Wipes dust from the ball tracks and the screw ahead of a linear carriage. Datum: screw axis and outer face of the steel plate that carries the seal.

- Plate: 39 mm wide, from 15 below to 9.5 above the axis, corners R1.5, bore 14 mm; it runs in a channel 40 mm wide
- Rail: four vee tracks with flanks at 45 degrees, each flank 2.0 mm from a point 19.35 mm to the side, 3.8 or 11 mm below the axis
- Screw: 12 mm, one right-hand ball groove with its root at 4.9 mm radius, lead 10 mm; seen from outside, the groove's middle always passes 147.6° anticlockwise from the right, 1.1 mm out from the plate; the seal may take no torque from it
- Four screw heads, 4.7 mm across, at ±9, 6.3 above and ±6.3, 12 below, and a 5 mm hexagon 15 left, 2.8 above, must seat on bare steel; only the screws place the plate, M2.5 in 2.9 mm holes
- At most 1.65 mm may stand out from the plate
- Mineral grease, 500 mm/s, light dust

Two surfaces need opposite treatment: the tracks may be touched, the screw may not.

On the tracks, round lips of 2.25 mm radius press 0.25 mm into the flanks. Around the screw, a ring stands 0.3 mm clear, and a small wiper 1.2 mm wide dips into the groove to 5.35 mm radius, still 0.4 mm off its root. It keeps out only dirt coarser than some 0.65 mm: finer grains pass beside it, and the screw is not wiped of dust as the tracks are. That misses the brief, and no smaller gap mends it: dust is wiped off only by touching, which costs torque. Before the seal is made, the brief must either allow a torque, for a lip that touches the screw all round and in its groove, or have another part keep the dust off the screw. Until a torque is allowed, the ring must stay clear.

The plate can shift 0.2 mm on its screws, and the ring and the track lips allow for that. A ring only 0.1 mm clear would be pressed 0.1 mm into the screw and cost torque, and a lip of 2.15 mm radius would lift 0.05 mm off its flank. At 6.3 mm radius the ring stays at least 0.1 mm clear, and while the plate sits square, the track lips press at least 0.05 mm and at most 0.45 mm into the flanks. But the plate can also turn by nearly 1° on its screws, which would lift a lower lip up to 0.09 mm off a flank. As the screws are tightened, it must be held square to the carriage within 0.15 mm over its width; then every lip still presses. The model has no lip that touches the screw.

Nitrile stands mineral grease. It is pressed and cured directly onto the plate, which holds the thin rubber flat. The layer is 1.5 mm thick, and the lips are only 0.8 mm thick, at the outer face, so that they can bend. The mould parts at that face.

Windows 5.2 mm wide for the screws and 6.6 mm for the hexagon leave the steel bare, so nothing is clamped on rubber.

The model, in OpenSCAD:

```openscad
// End seal. Moulded onto its plate's outer face; lips press on the four tracks, and a ring and its wiper run clear of the screw and its groove. The plate's back is at z = 0, so its outer face, the datum, is at z = 1

$fn = 96;
eps = 0.01;

GUIDE_BALL_D = 4;
TRACK_X = 19.35;
TRACK_YS = [-3.8, -11];
TRACKS = [for (side = [-1, 1], y = TRACK_YS) [side * TRACK_X, y]];
SCREW_D = 12;
LEAD = 10;
BLOCK_L = 54;
CAP_W = 39;
CAP_T = 7.5;
CAP_TOP = 9.5;
CAP_BOTTOM = -15;
CAP_R = 1.5;
CAP_BORE = 13;
CAP_SCREWS = [for (side = [-1, 1], p = [[9, 6.3], [6.3, -12]]) [side * p[0], p[1]]];
GREASE_PORT = [-15, 2.8];
SEAL_PLATE_T = 1;
SEAL_T = 1.5;
SEAL_BORE = 14;
HEAD_ROOM_D = 5.2;
NIPPLE_ROOM_D = 6.6;
BLOCK_REACH = BLOCK_L / 2 + CAP_T + SEAL_PLATE_T + SEAL_T;
// squeeze and gap are more than the 0.2 that the plate can shift on its screws
LIP_T = 0.8;
LIP_SQUEEZE = 0.25;
LIP_GAP = 0.3;
WIPER_R = 5.35;
WIPER_W = 1.2;
LIP_ANGLE = 270 + 360 * (BLOCK_REACH - LIP_T / 2) / LEAD;  // where the screw's groove passes the lip

module cap_outline() {
    translate([0, (CAP_TOP + CAP_BOTTOM) / 2])
        offset(r = CAP_R)
            square([CAP_W - 2 * CAP_R, CAP_TOP - CAP_BOTTOM - 2 * CAP_R], center = true);
}

// Where the rubber leaves its plate bare, so that screws and nipple bear on steel.
module seal_windows() {
    translate([0, 0, SEAL_PLATE_T - eps])
        linear_extrude(SEAL_T + 2 * eps) {
            for (p = CAP_SCREWS)
                hull()
                    for (y = [p[1], 2 * p[1]])
                        translate([p[0], y]) circle(d = HEAD_ROOM_D);
            translate(GREASE_PORT) circle(d = NIPPLE_ROOM_D);
        }
}

// The sheet, with the ring left standing at the outer end of its bore
module sheet() {
    difference() {
        translate([0, 0, SEAL_PLATE_T])
            linear_extrude(SEAL_T) cap_outline();
        translate([0, 0, SEAL_PLATE_T - eps])
            cylinder(d = SEAL_BORE, h = SEAL_T - LIP_T + eps);
        translate([0, 0, SEAL_PLATE_T - eps])
            cylinder(r = SCREW_D / 2 + LIP_GAP, h = SEAL_T + 2 * eps);
    }
}

// The wiper in the screw's groove and the lips on the tracks
module lips() {
    translate([0, 0, SEAL_PLATE_T + SEAL_T - LIP_T])
        linear_extrude(LIP_T) {
            rotate(LIP_ANGLE)
                translate([WIPER_R, -WIPER_W / 2])
                    square([CAP_BORE / 2 - WIPER_R, WIPER_W]);
            for (p = TRACKS)
                translate(p) circle(r = GUIDE_BALL_D / 2 + LIP_SQUEEZE);
        }
}

difference() {
    union() {
        sheet();
        lips();
    }
    seal_windows();
}
```
